We need the visible upper housing of a toy robot's base. It covers the drive, guards the wheels and bears the torso. A 15 N push on the head puts 1.9 N m on the waist.

Datum: floor under the axle's middle; x left, y back, z up, mm.
- Chassis below: seam z 23; cups 5.54 wide, 1.6 deep, floors at (±17, −29.5, 38) and (±22, 64, 34); 2.6 screws from below. From y 44 back, a lip 0.8 thick stands 0.8 inside the tail's edge, up to z 24.3.
- Torso foot: z 65.5, oval 50 × 41.2 centred at y 16, widening upward; 2.6 screws at (±9, 0) and (±9, 32). A 20 wide board tongue with a socket on its back passes through, y 9.5 to 15.2, down to z 61; the leads plug in from below.
- Wheels: 60 × 9 at x ±41, axle z 30.
- Drive: within x ±32.7, y ±26.1, up to z 56.6; axle noses 8.0 thick reach x ±38.
- Switch top: z 34.4 at (−28.3, −26.2); three pins stand 4 higher, 4.7 apart along y, the middle one at the centre.
- Dotted panel: 16.8 wide, 1 thick, on the front from z 50.5 up.

Indoor play; 200,000 a year.

The housing is a glossy, rounded skin with many inner features, so I mould it in ABS, parted where it is widest. The main wall is 2.1 mm.

Drum, fenders and tail form one body. A wall at x ±34, 0.8 mm thick at its foot, separates each wheel from the drive. Its slot is 8.8 mm wide and open at the bottom, so the shell drops over the 8.0 mm axle noses. The fenders' lips end in a blunt land of 0.8 mm. From 1 mm at the foot, with 0.6° of draft a side, the walls behind the wheels would grow to 1.9 mm under the crown. That is 90% of the 2.1 mm skin, and sink lines would show in the gloss. So the walls start from 0.8 mm at the foot, vented there, and their draft is 0.25° a side, polished along the draw. Over 45 mm of height that leaves 0.8 + 2 × 45 × tan 0.25° = 1.2 mm under the crown, 57% of the skin; glossy ABS bears up to about 60%.

The torso stands in a fitted recess with 0.2 mm of play, on a 2 mm floor. With the screws 18 mm apart, a sideways push loads each of two by 1.9/0.018/2 = 53 N, before the recess helps. The opening in the floor is 26 × 18 mm and passes the tongue.

Four 5.4 mm bosses enter the chassis's cups and centre the seam. A rib just above the switch keeps it down, so the switch needs no screws. The panel lies in a recess of its own thickness.

The part in build123d (millimetres):

```python
"""Base shell."""

import math
from bisect import bisect
from functools import cache
from itertools import accumulate
from build123d import *

THIN = 1.6  # inner walls, ribs and small shells
DRAFT = 1.0
RIB_DRAFT, BOSS_DRAFT = 0.6, 0.75
LEAD_IN = 0.3
PLAY = 0.2  # extra room at the top and ends of the chassis's lip
SEAM = 0.1
LIP, LIP_HEIGHT = 0.8, 1.4  # half-wall lip along the seams
BIG, SMALL = 2.6, 2.0  # thread-forming screws
PILOT = {BIG: 2.05, SMALL: 1.6}
BOSS = {BIG: 5.4, SMALL: 4.2}
BODY_Y = 16.0  # the torso's middle stands so far behind the axle
TORSO_N = 2.8  # fullness of its sections
WAIST_Z, TORSO_TOP = 65.5, 155.3
SKIN = [(WAIST_Z, 25.0, 20.6), (70, 26.3, 21.3), (77, 28.2, 22.2), (86, 30.8, 23.2), (96, 33.1, 24.0), (107, 36.2, 25.6), (119, 37.4, 26.1), (130, 37.8, 25.9),
        (140, 37.4, 25.1), (145, 36.4, 24.2), (147.5, 34.0, 23.5), (149.3, 30.4, 22.7), (151.9, 28.0, 21.1), (153.9, 24.9, 19.6), (TORSO_TOP, 19.8, 17.8)]
WAIST_SCREW = (9.0, 16.0)
WHEEL_R = 30.0
BASE_WALL = 2.1
BASE_SEAM_Z = 23.0
BASE_HALF = 44.3
DRUM = [(25.3, 40.2, 1), (26.7, 41.4, 0.8), (36, 39.8, 34), (47, 33.6, 0)]  # x and radius about the axle
APRON = [(0, 40.2, 30.7, 37.6, 22.0), (17, 40.2, 30.7, 37.6, 22.0), (22.8, 40.1, 26.3, 37.9, 21.9), (26.3, 40.6, 23.0, 39.6, 20.6),
         (34, 39.6, 25.4, 38.3, 23.1), (39.6, 37.7, 27.6, 36.5, 24.9), (43, 35.9, 29.8, 35.0, 28.0),
         (46, 34.3, 30.2, 33.5, 29.2)]  # x, then reach and height of crease and of lip
FENDER_LAND = 0.8  # the fenders' lips end in a blunt land
MOAT_R = 37.4
MOAT_HALF = 24.8
MOAT_BANK = 4.4
MOAT_FROM = 23.8  # degrees above the front
MOAT_CORNER = (11.0, 200.0)  # radii of its corners and of its bow
LEDGE_TILT = 22
LEDGE = [(0, 45.4, 0), (9, 45.4, 60), (22, 46.8, 8), (26.5, 63, 0), (26.5, 85, 0), (0, 85, 0)]  # the moat from inside
HUMP = [(9, 38, 0), (9, 69.8, 0), (-19.7, 69.1, 11), (-30.3, 59.7, 24), (-36.6, 38, 0)]  # y and z
HUMP_HALF = 17.6
HUMP_FOOT = 22.4
HUMP_FALL = 6.0  # from crown to foot
HUMP_CROWN = 0.8
PANEL_HALF = 8.4
PANEL_TOP_Y = -15.5
PANEL_LOW_Z = 50.5
PANEL_CORNER = 2.2
PANEL = 1.0
TAIL_FROM, TAIL_CORNER = 12.0, 15.0
TAIL = [(BASE_SEAM_Z - 3, 30.6, 75.6), (30, 31, 76), (42, 30.6, 73.3), (54, 29.8, 64.8), (63, 28.8, 53.5), (67, 27.8, 46),
        (68.5, 26.6, 41.5)]  # height, half width, end
PARTITION_X, PARTITION = 34.0, 0.8  # the wall behind each wheel, vented at its foot
PARTITION_DRAFT = 0.25  # polished along the draw; more would thicken the wall's root and sink the gloss
SOCKET_PLAY = 0.2
SOCKET_FLOOR = 2.0
WIRE_HOLE = (13.0, 9.0)
BASE_SCREWS = [(17.0, -29.5, 38.0), (22.0, 64.0, 34.0)]  # x, y and height of the joint
BASE_PILOT = 9.4
TAIL_LIP_Y = 44.0  # from here a lip runs round the tail's seam
CHASSIS_WALL = 1.6
CHASSIS = [(0, -36.2, 0), (34.5, -36.2, 2), (34.5, 37.6, 2.5), (30.7, 42, 2.5), (30.7, 75.7, TAIL_CORNER), (0, 75.7, 0)]
SWITCH_AT = (-28.3, -26.2, 28.0)
SWITCH = (6.7, 12.7, 6.4)  # body of the SS12D10
CASE_WALL = 1.4
BUSH_D = 5.0  # ISO 2795 bush


def tan(degrees):
    return math.tan(math.radians(degrees))


def polar(r, degrees):
    return r * math.cos(math.radians(degrees)), r * math.sin(math.radians(degrees))


def level(z):
    return Plane.XY.offset(z)


def across(y):
    """The plane of x and z at y; its normal points to the front."""
    return Plane.XZ.offset(-y)


def beside(x):
    """The plane of y and z at x."""
    return Plane.YZ.offset(x)


def both(half):
    """A symmetric outline from its right half, which starts and ends on the centre line."""
    return half[1:-1] + [(-u, v, r) for u, v, r in half[-2:0:-1]]


def pairs(spots):
    return [(way * u, v) for u, v in spots for way in (1, -1)]


def rect(u0, u1, v0, v1, r=0.0):
    (u0, u1), (v0, v1) = sorted((u0, u1)), sorted((v0, v1))
    return [(u0, v0, r), (u1, v0, r), (u1, v1, r), (u0, v1, r)]


def outline(corners, grow=0.0):
    """Lines and arcs round the corners, moved outward by grow."""
    points, bends = [Vector(u, v) for u, v, _ in corners], []
    hand = math.copysign(1, sum(a.cross(b).Z for a, b in zip(points, points[1:] + points[:1])))
    for k, p in enumerate(points):
        a, b = (p - points[k - 1]).normalized(), (points[(k + 1) % len(points)] - p).normalized()
        turn = math.atan2(a.cross(b).Z, a.dot(b))
        q = p + Vector(a.Y + b.Y, -a.X - b.X) * (hand * grow / (1 + a.dot(b)))
        r = corners[k][2] and max(corners[k][2] + grow * math.copysign(1, turn * hand), 0.25)
        run = r * math.tan(abs(turn) / 2)
        bends.append((q - a * run, q + (b - a).normalized() * (r / math.cos(turn / 2) - r), q + b * run) if r else (q,))
    edges = []
    for bend, following in zip(bends, bends[1:] + bends[:1]):
        if len(bend) == 3:
            edges.append(Edge.make_three_point_arc(*bend))
        if (following[0] - bend[-1]).length > 1e-6:
            edges.append(Edge.make_line(bend[-1], following[0]))
    return edges


def profile(corners, grow=0.0):
    return Face(Wire(outline(corners, grow)))


def prism(plane, corners, length, draft=0.0, grow=0.0):
    """The outline drawn along the plane's normal; it spreads by the draft, or narrows by a negative one."""
    near = plane * Wire(outline(corners, grow))
    if not draft:
        return Solid.extrude(Face(near), plane.z_dir * length)
    return Solid.make_loft([near, plane.offset(length) * Wire(outline(corners, grow + abs(length) * tan(draft)))], ruled=True)


def brick(x0, x1, y0, y1, z0, z1):
    return prism(level(z0), rect(x0, x1, y0, y1), z1 - z0)


def turned(at, way, points):
    """A round feature from (radius, distance) points, about the line from at along way."""
    section = Face(Wire.make_polygon([(r, 0, h) for r, h in points]))
    return Plane(at, z_dir=way) * Solid.revolve(section, 360, Axis.Z)


def rod(at, way, length, d, draft=0.0):
    return turned(at, way, [(0, 0), (d / 2, 0), (d / 2 + length * tan(draft), length), (0, length)])


def pilot(at, way, depth, screw, d=None):
    """The hole that a screw forms its thread in; it is drafted, and has its size one and a half diameters down."""
    r = lambda deep: (d or PILOT[screw]) / 2 + (1.5 * screw - deep) * tan(RIB_DRAFT)
    return turned(at, way, [(0, -0.05), (r(0) + LEAD_IN + 0.05, -0.05), (r(LEAD_IN), LEAD_IN), (r(depth), depth), (0, depth)])


def boss(at, way, length, screw):
    """A screw boss, from its free end toward its root."""
    return rod(at, way, length, BOSS[screw], BOSS_DRAFT)


def trimmed(features, outside):
    """Ribs and bosses, ended inside the wall that they grow from."""
    return [solid for feature in features for solid in feature.cut(outside).solids()]


def arch(half, rise, powers, lean=DRAFT):
    """Half a superellipse from (half, 0) over (0, rise) to (-half, 0), closed by its chord; it leans in from the chord by the draft."""
    fine, lean, count = [], min(tan(lean) * abs(rise), 0.5 * half), 16
    for k in range(401):
        c, s = math.cos(k * math.pi / 400), math.sin(k * math.pi / 400) * (0 < k < 400)
        size = (abs(c) ** powers[c < 0] + s ** powers[c < 0]) ** (-1 / powers[c < 0])
        fine.append(Vector((half - lean * s * size) * c * size, rise * s * size))
    run = [0, *accumulate((b - a).length for a, b in zip(fine, fine[1:]))]
    spots = [(bisect(run, s := run[-1] * k / count) - 1, s) for k in range(1, count)]
    points = [fine[0], *(fine[i] + (fine[i + 1] - fine[i]) * ((s - run[i]) / (run[i + 1] - run[i])) for i, s in spots), fine[-1]]
    ways = [Vector(-lean, way * rise).normalized() * (run[-1] / count) for way in (1, -1)]
    return Wire([Edge.make_spline(points, ways, parameters=list(range(count + 1)), scale=False), Edge.make_line(points[-1], points[0])])


def even(rows, count):
    """Rows at even steps, on curves that pass through the given ones and never overshoot them."""
    steps = [math.hypot(b[0] - a[0], max(abs(v - u) for u, v in zip(a[1:], b[1:]))) for a, b in zip(rows, rows[1:])]
    rates = [[(v - u) / h for u, v in zip(a, b)] for a, b, h in zip(rows, rows[1:], steps)]
    slopes = [rates[0], *([2 * p * q / (p + q) if p * q > 0 else 0 for p, q in zip(a, b)] for a, b in zip(rates, rates[1:])), rates[-1]]
    out = []
    for i in range(count):
        s, k = i * sum(steps) / (count - 1), 0
        while k < len(steps) - 1 and s > steps[k]:
            s, k = s - steps[k], k + 1
        t, h = s / steps[k], steps[k]
        out.append(tuple((1 + 2 * t) * (1 - t) ** 2 * a + t * (1 - t) ** 2 * h * p + t * t * (3 - 2 * t) * b + t * t * (t - 1) * h * q
                         for a, b, p, q in zip(rows[k], rows[k + 1], slopes[k], slopes[k + 1])))
    return out


FRONT, REAR = -1, 1


def axle_turned(corners, grow, start, angle):
    """A profile of x and radius, revolved about the axle from that angle above the front."""
    section = Pos(0, 0, WHEEL_R) * Rot(180 - start, 0, 0) * profile(corners, grow)
    return Solid.revolve(section, angle, Axis((0, 0, WHEEL_R), (-1, 0, 0)))


def drum_profile(depth):
    edge = [(u, v - depth * 1.03, r and (r if r < 5 else r - depth)) for u, v, r in DRUM]
    return both([(0, 0, 0), (DRUM[-1][0], 0, 0), *edge[::-1], (0, edge[0][1], 0)])


def hump_body(depth):
    """Crowned from side to side, with flanks that fall into the moat."""
    flank = (HUMP_FOOT - HUMP_HALF) / (HUMP_FALL - HUMP_CROWN)
    stations = [(0, 0), (HUMP_HALF / 2, HUMP_CROWN / 4), (HUMP_HALF - 0.8, HUMP_CROWN), (HUMP_HALF + flank, HUMP_CROWN + 1.1), (HUMP_FOOT, HUMP_FALL)]
    rows = even([(-x, fall) for x, fall in stations[:0:-1]] + stations, 25)
    return Solid.make_loft([beside(x * (1 - 0.45 * depth / HUMP_HALF)) * Wire(outline(HUMP, -fall - depth)) for x, fall in rows])


def moat():
    """The dish round the hump: its bank rolls over from the drum to the floor."""
    drum, (corner, bow) = DRUM[0][1], MOAT_CORNER

    def radius(x, angle):
        u, v = abs(x) - MOAT_HALF + corner, math.radians(MOAT_FROM - angle) * drum + x * x / (2 * bow) + corner
        inset = corner - math.hypot(max(u, 0), max(v, 0)) - min(max(u, v), 0)
        return drum + 0.12 - (drum + 0.12 - MOAT_R) * (1 - math.cos(math.pi * min(max(inset / MOAT_BANK, 0), 1))) / 2

    stations = [MOAT_HALF * math.sin(math.radians(a)) ** 0.9 for a in (8, 16, 24, 31, 37, 43, 48, 53, 58, 64, 71, 78, 90)]
    stations = [-x for x in stations[::-1]] + [0] + stations
    sections = []
    for angle in accumulate([MOAT_FROM] + [1.2 * 1.09 ** k for k in range(22)]):
        spot = lambda x, r: Vector(x, -polar(r, angle)[0], WHEEL_R + polar(r, angle)[1])
        bed = [spot(x, radius(x, angle)) for x in stations]
        lid = [bed[-1], spot(MOAT_HALF, drum + 4), spot(-MOAT_HALF, drum + 4), bed[0]]
        sections.append(Wire([Edge.make_spline(bed, parameters=stations), *(Edge.make_line(a, b) for a, b in zip(lid, lid[1:]))]))
    return Solid.make_loft(sections)


def moat_back(depth):
    """What the dish takes from the room inside."""
    rise, half = 6, MOAT_HALF - MOAT_BANK + 0.9
    trough = both([(0, MOAT_R, 0), (half, MOAT_R, 2), (half + 1.25 * rise, MOAT_R + rise, 0), (0, MOAT_R + rise, 0)])
    ledge = Solid.extrude(across(-41) * profile(both(LEDGE), depth), (0, *polar(50, LEDGE_TILT)))
    return axle_turned(trough, depth, 5, 95) & ledge


def tail_body(depth):
    sections = []
    for k, (z, half, end) in enumerate(rows := even(TAIL, 20)):
        a, b = rows[max(k - 1, 0)], rows[min(k + 1, len(rows) - 1)]
        lean = math.atan2(a[2] - b[2], b[0] - a[0])
        half, end = half - depth, end - depth * math.cos(lean)
        if depth and z < WHEEL_R:  # the room goes on widening down to the rim
            half, end = (size - depth + (WHEEL_R - z) * tan(DRAFT) for size in TAIL[1][1:])
        corners = [(-half, TAIL_FROM - depth, 0), (half, TAIL_FROM - depth, 0), (half, end, TAIL_CORNER - depth), (-half, end, TAIL_CORNER - depth)]
        sections.append(level(z - depth * max(math.sin(lean), 0) * (1.1 if z > WAIST_Z else 1)) * Wire(outline(corners)))
    return Solid.make_loft(sections)


@cache
def base_body(depth):
    """Drum, fenders, hump and tail as one body; inside, the walls go straight down from the axle's level."""
    with BuildPart() as body:
        if depth:
            add(axle_turned(drum_profile(depth), 0, 0, 180))
            edge = [c for c in drum_profile(depth) if c[1]]
            add(prism(level(WHEEL_R), edge + [(u, -v, r) for u, v, r in edge[::-1]], -14, DRAFT))
        else:
            add(axle_turned(drum_profile(0), 0, -25, 230))
        add(moat_back(depth) if depth else moat(), mode=Mode.SUBTRACT)
        add(hump_body(depth))
        add(tail_body(depth))
    return body.part


def apron():
    """The cutter for the facets under the front of drum and fenders."""
    sections = []
    for x, reach, crease, lip_reach, lip in [(-x, *rest) for x, *rest in APRON[:0:-1]] + APRON[1:]:
        top = (-reach - (reach - lip_reach) * 0.5, crease + (crease - lip) * 0.5)
        points = [top, (-lip_reach, lip), (-lip_reach + 4, lip), (-lip_reach + 4, 10), (-50, 10), (-50, top[1])]
        sections.append(Wire.make_polygon([(x, y, z) for y, z in points]))
    return Solid.make_loft(sections, ruled=True)


@cache
def base_skin():
    with BuildPart() as skin:
        add(base_body(0))
        add(prism(level(10), rect(-BASE_HALF, BASE_HALF, -60, 80), 70, -RIB_DRAFT, 0.3), mode=Mode.INTERSECT)
        add(apron(), mode=Mode.SUBTRACT)
        rim = [(0, 5, 0), (50, 5, 0), (50, APRON[-1][4], 0), *((x, z, 0) for x, *_, z in APRON[:4:-1]), (35.5, BASE_SEAM_Z, 0), (0, BASE_SEAM_Z, 0)]
        add(prism(across(80), both(rim), 80 + 36), mode=Mode.SUBTRACT)
    return skin.part


UP = (0, 0, 1)


def waist_socket(grow, floor):
    rows = [(floor, *SKIN[0][1:]), (WAIST_Z + 9, *(u + (v - u) * 2.05 for u, v in zip(SKIN[0][1:], SKIN[1][1:])))]
    halves = [[level(z) * arch(a + grow, side * (b + grow), (TORSO_N, TORSO_N), 1.5) for side in (FRONT, REAR)] for z, a, b in rows]
    return Pos(0, BODY_Y) * Solid.make_loft([Wire([half.edges().filter_by(GeomType.BSPLINE)[0] for half in pair]) for pair in halves], ruled=True)


def panel_field(grow):
    """Where the dotted panel lies on the hump: cut level at its foot and plumb at its top."""
    half = PANEL_HALF + grow
    return (prism(level(40), rect(-half, half, -60, PANEL_TOP_Y + grow, PANEL_CORNER), 40)
            & prism(across(0), rect(-half - 0.01, half + 0.01, PANEL_LOW_Z - grow, 90, PANEL_CORNER), 50))


@cache
def outside_base():
    return brick(-60, 60, -60, 80, BASE_SEAM_Z + 2, 90) - base_body(BASE_WALL - 0.7)


def waist_screws():
    return [(x, BODY_Y + side * y) for x, y in pairs([WAIST_SCREW]) for side in (FRONT, REAR)]


def tail_lip(inner, outer, height):
    """The band round the tail's seam, between two depths below the chassis's outside."""
    half, end = CHASSIS[-2][:2]
    plan, low = rect(-half, half, 0, end, TAIL_CORNER), level(BASE_SEAM_Z - SEAM)
    band = prism(low, plan, height, 0, -outer) - prism(low, plan, height, 0, -inner)
    return band & brick(-60, 60, TAIL_LIP_Y - PLAY * (inner > CHASSIS_WALL), 80, 0, 40)


def fender_backs():
    """What the walls behind the fenders' facets take from the room inside."""
    lip = [(x, FENDER_LAND - reach) for x, _, _, reach, _ in APRON[3:-1]]
    plan = [(APRON[2][0], -45), (APRON[2][0], lip[0][1]), *lip, (lip[-1][0], -45)]
    return [prism(level(APRON[3][4] - 1), [(way * x, y, 0) for x, y in plan], 23, DRAFT) for way in (1, -1)]


x, y, z = SWITCH_AT
bosses = [(way * x, y, z) for x, y, z in BASE_SCREWS for way in (1, -1)]
partitions = [prism(level(BASE_SEAM_Z), rect(way * (PARTITION_X - PARTITION / 2), way * (PARTITION_X + PARTITION / 2), -38.0, 38.1), 50, PARTITION_DRAFT) for way in (1, -1)]
keeper = prism(level(z + SWITCH[2] + SEAM), rect(-PARTITION_X, x + 1, y - 3.0, y - 1.8), 45, RIB_DRAFT)  # holds the switch down
with BuildPart() as shell:
    add(base_skin())
    add(base_body(BASE_WALL).cut(*fender_backs()), mode=Mode.SUBTRACT)
    add(prism(level(APRON[3][4]), rect(-APRON[2][0] - 2, APRON[2][0] + 2, -39, 1.1 - APRON[0][3]), 23, DRAFT).cut(outside_base(), apron()))  # backs the apron's facet
    add(panel_field(SEAM) - hump_body(PANEL + SEAM / 2), mode=Mode.SUBTRACT)
    add(tail_lip(CHASSIS_WALL + 1, CHASSIS_WALL - LIP - SEAM, LIP_HEIGHT + PLAY), mode=Mode.SUBTRACT)  # rebate
    features = [boss(at, UP, 28, BIG) for at in bosses] + partitions + [keeper, waist_socket(SOCKET_PLAY + THIN, WAIST_Z - SOCKET_FLOOR)]
    add(trimmed(features, outside_base()))
    add(waist_socket(SOCKET_PLAY, WAIST_Z), mode=Mode.SUBTRACT)
    add([pilot(at, UP, BASE_PILOT + 3 * (at[1] > 0), BIG) for at in bosses], mode=Mode.SUBTRACT)
    with BuildSketch(level(WAIST_Z)):
        with Locations((0, BODY_Y)):
            RectangleRounded(2 * WIRE_HOLE[0], 2 * WIRE_HOLE[1], 5)
        with Locations(waist_screws()):
            Circle(BIG / 2 + 0.15)
    extrude(amount=-SOCKET_FLOOR, mode=Mode.SUBTRACT)
    r = BUSH_D / 2 + CASE_WALL + 0.5  # slots for the axles' bosses
    slot = [(-r - 0.3, BASE_SEAM_Z - 1, 0), (r + 0.3, BASE_SEAM_Z - 1, 0), (r, WHEEL_R + r, r - 0.2), (-r, WHEEL_R + r, r - 0.2)]
    add(prism(beside(-PARTITION_X - 2), slot, 2 * PARTITION_X + 4), mode=Mode.SUBTRACT)

result = shell.part
```
